- Closes the bearing housing in the middle of a fan's fixed aluminium flange against dust and spray (IP44). It stays visible.
- Datum: the front face of the flange's boss.
- Seat: 24 H7 bore, straight down to 3.5 mm, with a 0.6 mm x 45° lead at its mouth.
- A shaft turns behind it; its end is 4.5 mm below the datum.
- The host's bracket lies over the boss, so nothing may stand proud of it.
- It must hold by itself in the warm housing. A workshop must get it out to change the bearings; it may be destroyed in doing so.
- 50,000 a year.

The seat is a plain bore, so a shallow cup pressed into it needs no other fastening. I draw it from 0.46 mm stainless 304, which stays bright without a coating, and put its open side to the front so that a flat punch can push it in flush.

The outside is 24.1 mm, 0 to -0.06. In a 24 H7 bore that is 0.02 to 0.1 mm tight. The wall is 3.5 mm high. The drawn corner has a 1 mm inside radius, about two sheet thicknesses, which leaves 2 mm of straight wall. Its first 0.6 mm lies in the seat's lead, so about 1.4 mm grips.

The floor ends 3.5 mm below the boss face, 1 mm short of the turning shaft. It is thin enough to pierce, and the cap then pulls straight out.

The part in OpenSCAD (millimetres):

```openscad
// Centre cap. A drawn cup, pressed flush into its straight seat.
// z points into the housing; the front face of the flange's boss is at z = -BOSS_H.

$fn = 96;

BOSS_H = 2;
CAP_D = 24;
CAP_T = 0.46;
CAP_H = 3.5;
CAP_BEND = 1;
CAP_TIGHT = 0.1;  // a press fit, at its tightest

r = (CAP_D + CAP_TIGHT) / 2;
floor = CAP_H - BOSS_H;

// Points of an arc about centre c, from angle a0 to a1
function arc(c, radius, a0, a1, steps = $fn / 4) =
    [for (i = [0 : steps])
        let (a = a0 + (a1 - a0) * i / steps)
        c + radius * [cos(a), sin(a)]];

// Half section to revolve about z: points are (r, z)
module profile() {
    bend = [r - CAP_T - CAP_BEND, floor - CAP_T - CAP_BEND];
    polygon(concat(
        [[0, floor]],
        arc(bend, CAP_BEND + CAP_T, 90, 0),
        [[r, -BOSS_H], [r - CAP_T, -BOSS_H]],
        arc(bend, CAP_BEND, 0, 90),
        [[0, floor - CAP_T]]
    ));
}

module cap() {
    rotate_extrude() profile();
}

cap();
```
